On a robot that floods with fresh or sea water to 1 m deep, this piece makes a dry room round the battery connector, which is unplugged by hand for every charge with about 20 N; ten are needed a year. The socket housing is 10.2 x 5 mm with its mouth flush with the edge of a circuit board, 1 mm thick and 20 mm wide, that lies against one long side of it. Measured outward from that edge, the plug's oval cap, 12.7 x 7.7 mm, carries a 1.5 mm O-ring in a groove from 8 to 10 mm with a floor of 10.7 x 5.7 mm, and its pull ears begin at 12.5 mm; a tube passes 7 mm from the socket's centre on the board's side.

The O-ring needs a smooth, dense wall in an oval shape, which resin printing gives without a mould.

The bore is 13 x 8 mm. Over the groove's floor that leaves a gland (13 - 10.7) / 2 = 1.15 mm deep and squeezes the 1.5 mm cord by 23%. If print errors change the depth by 0.2 mm in all, the squeeze moves between about 10 and 37%, so each piece is gauged before use.

The bore runs 11 mm out from the board, which covers the groove and stays 1.5 mm short of the ears. Its last millimetre flares by 0.4 mm a side. The free ring stands 0.35 mm proud of the bore, so it enters without being shaved.

Walls of 1 mm keep the outside to 5 mm from the socket's centre, clear of the tube. At the back the piece laps 2 mm over the socket and forks over the board, with 0.1 mm a side for epoxy. That joint seals the room and shares the pull of unplugging with the socket's solder.

CAD program (build123d, mm):

```python
"""Battery shroud. It laps over the XT30 socket and forks over the board's edge, which it butts on at z = 0."""

from build123d import *

EDGE = 0.3
GLUE = 0.2
BOARD_T = 1
CONTROLLER_SIZE = (70, 20)
XT30 = (10.2, 10, 5)
SHROUD_BORE, SHROUD_T, SHROUD_L, SHROUD_LAP, SHROUD_MOUTH = (13, 8), 1, 11, 2, (0.4, 1)  # the mouth's lead-in: a side, and long


def oval(grown, z):
    """The shroud's bore at that height, grown by so much a side."""
    with BuildSketch(Plane.XY.offset(z)) as section:
        SlotOverall(*(size + 2 * grown for size in SHROUD_BORE))
    return section.sketch


flare, lead_in = SHROUD_MOUTH
with BuildPart() as shroud:
    extrude(oval(SHROUD_T, -SHROUD_LAP), SHROUD_LAP + SHROUD_L)
    extrude(oval(0, 0), SHROUD_L, mode=Mode.SUBTRACT)
    mouth = shroud.faces().sort_by(Axis.Z)[-1]
    chamfer(mouth.inner_wires()[0].edges(), flare, lead_in, reference=mouth)
    with BuildSketch():
        Rectangle(XT30[0] + GLUE, XT30[2] + GLUE)
        with Locations((0, -(XT30[2] + BOARD_T) / 2)):
            Rectangle(CONTROLLER_SIZE[1], BOARD_T + GLUE)
    extrude(amount=-SHROUD_LAP, mode=Mode.SUBTRACT)
    chamfer([e for e in shroud.edges().filter_by(GeomType.LINE).group_by(Axis.Z)[0] if abs(e.center().Y) < SHROUD_BORE[1] / 2], EDGE)

result = shroud.part
```
